At the bow of a subsea vehicle, water reaches two stacked thrusters past the raw edge of a thin wall. Give that edge a rounded lip.

Datum: the deck, the wall's front face and its upright side edge.
- Along this edge the wall is a flat 3 mm ASA sheet, painted, standing across the vehicle.
- The thrusters' axes are level, 141 and 429 mm above the deck. They run outboard and aft at 45° to the wall.
- Their motors' inner ends are centred 246 mm outboard of the edge and 48 mm behind the face.
- Each thruster runs in a duct of 250 mm bore.
- The next deck is 710 mm up.

Water passes at about 3.5 m/s, in either direction. No screw heads may show. There's one lip on each side of the vehicle, and one shape should serve both. Four a year, with no mould.

The lip is a crescent 20 mm thick that stands square to the thrusters' axes, so the water meets it face on. It is 34 mm wide at the middle and about 525 mm high, which covers most of both inlets. Its ends sweep some 100 mm forward and outboard.

I rout it from solid ASA. It's the wall's own plastic, so it bonds well and grows and shrinks with it, and four a year need no tool. The wall's paint must come off under the glue, or the bond is only as good as the paint. The face toward the incoming water gets an 8 mm round-over all the way round, so flow into the thrusters doesn't break away at an edge.

When the thrusters reverse, the water meets the back first, and at a square edge the flow would break away there. So the back is rounded by 8 mm all the way round too; that leaves 4 mm of the 20 straight.

The back edge has a 9 mm bevel at 45° along the wall, deep enough to cut the round-over away there. That turns the lip to the right angle and gives a flat 12.7 mm wide and at least 270 mm long for the glue. Water pushes with about 110 N, some 25 mm off the middle of the glue. That bends the joint with 2.7 N m and puts about 0.4 MPa on the bond's edge, still well below the several MPa that an acrylic glue holds on bare ASA.

Top and bottom are alike, so the same piece fits port and starboard.

The part in build123d (millimetres):

```python
"""Tunnel lip. A crescent that rounds the way into the bow thrusters; its bevel is bonded to the wall's front face, beside the edge.
x runs forward and outboard, y up the vehicle, z forward and inboard; UP in the code is z.
The origin lies 264 above the deck, 17 inboard of the wall's side edge and 6.3 behind its front face."""

from math import radians, sin, tan
from build123d import *

LIP_W = 34
LIP_T = 20
LIP_R = 8
LIP_BEVEL = 9
LIP_KNEE, LIP_HORN = (205, 120), (98, 264)  # half height and radius of its bends; reach and half height of its horns
UP, DOWN, AFT, FORE, PORT, STARBOARD = (Vector(v) for v in ((0, 0, 1), (0, 0, -1), (1, 0, 0), (-1, 0, 0), (0, -1, 0), (0, 1, 0)))


def outline(corners, radius=0):
    """A face through corners (x, y) or (x, y, radius); a radius given for all rounds the others."""
    points, edges, ends = [Vector(c[0], c[1]) for c in corners], [], []
    for k, p in enumerate(points):
        a, b = (points[k - 1] - p).normalized(), (points[(k + 1) % len(points)] - p).normalized()
        r, half = corners[k][2] if len(corners[k]) > 2 else radius, radians(a.get_angle(b)) / 2
        r = r if half < 1.569 else 0
        ends.append((p + a * r / tan(half), p + (a + b).normalized() * r * (1 / sin(half) - 1) if r else p, p + b * r / tan(half)))
    for k, (start, mid, end) in enumerate(ends):
        if (end - start).length > 1e-6:
            edges.append(Edge.make_three_point_arc(start, mid, end))
        if (ends[(k + 1) % len(ends)][0] - end).length > 1e-6:
            edges.append(Edge.make_line(end, ends[(k + 1) % len(ends)][0]))
    face = Face(Wire(edges))
    return face if face.normal_at().Z > 0 else -face


def plate(face, thickness, *openings):
    extrude(face.cut(*openings) if openings else face, thickness, UP)


def symmetric(half):
    """Corners of the lower half (y below 0), completed by their mirror image above."""
    return [*half, *((c[0], -c[1], *c[2:]) for c in half[::-1])]


def lip_outline():
    (knee, bend), (reach, high) = LIP_KNEE, LIP_HORN
    half = [(0, -knee, bend), (reach, -high, LIP_R + 1), (reach + 10, 18 - high, LIP_R + 1), (LIP_W, 4 - knee, bend - 10)]
    return outline(symmetric(half))


with BuildPart() as part:
    plate(lip_outline(), LIP_T)
    fillet(part.faces().sort_by(Axis.Z)[-1].edges(), LIP_R)
    fillet(part.faces().sort_by(Axis.Z)[0].edges(), LIP_R)  # for reversed flow; the bevel cuts it away along the glue
    split(bisect_by=Plane((LIP_BEVEL, 0, 0), z_dir=(1, 0, 1)))

result = part.part
```
